Chips fly from a router's cutter towards the vertical ball screw behind it, and this guard keeps them off. It lies against the front edges of two plates, 10 mm thick below and 12 above with 187 mm between them, each with M4 threads at mid-thickness, 18 mm either side of the middle. A slide runs up and down between the plates, and the guard passes through a window in it: 106 mm wide, with the slide's front wall 2.5 mm ahead of the mounting plane at the closest point. It carries no load but chips; 600 a year.

With 2.5 mm in front of the mounting plane, a flat sheet is the simplest guard that passes through the slide. I use 1.52 mm 5052, which leaves 1 mm to the slide's wall. It is 100 mm wide, so each side clears the window by 3 mm.

Its height is 10 + 187 + 12 = 209 mm, which covers the screw over the whole travel and ends flush with both plates. The four holes are 4.5 mm for M4, 5 mm from the lower edge and 6 from the upper, at the middle of each plate's edge.

The blank is laser cut with 1 mm corners, then deburred and anodised. There is no bend.

The model, in build123d:

```python
"""Z shield."""

from build123d import *

CLEAR = {3: 3.4, 4: 4.5, 5: 5.5, 6: 6.6, 8: 9}
SHEET_CORNER_R = 1
Z_TRAVEL = 105
OVERTRAVEL = {"Y": 7, "X": 7, "Z": 2.5}  # from each end of the travel to the hard stop
SLIDE_H = 77
BOTTOM_T, TOP_T, BODY_LOW = 10, 12, 299
BODY_TOP = BODY_LOW + SLIDE_H + Z_TRAVEL + 2 * OVERTRAVEL["Z"]
SHIELD_T, SHIELD_W, SHIELD_SCREWS = 1.52, 100, (-18, 18)  # keeps chips off the Z screw
SHIELD_H = BODY_TOP + TOP_T - BODY_LOW + BOTTOM_T
SHIELD_HOLES = [(x, z) for x in SHIELD_SCREWS for z in (BOTTOM_T / 2, SHIELD_H - TOP_T / 2)]


def shield_flat():
    with BuildSketch() as flat:
        RectangleRounded(SHIELD_W, SHIELD_H, SHEET_CORNER_R, align=(Align.CENTER, Align.MIN))
        with Locations(*SHIELD_HOLES):
            Circle(CLEAR[4] / 2, mode=Mode.SUBTRACT)
    return flat.sketch


with BuildPart() as shield:
    extrude(shield_flat(), amount=SHIELD_T)

result = shield.part
```
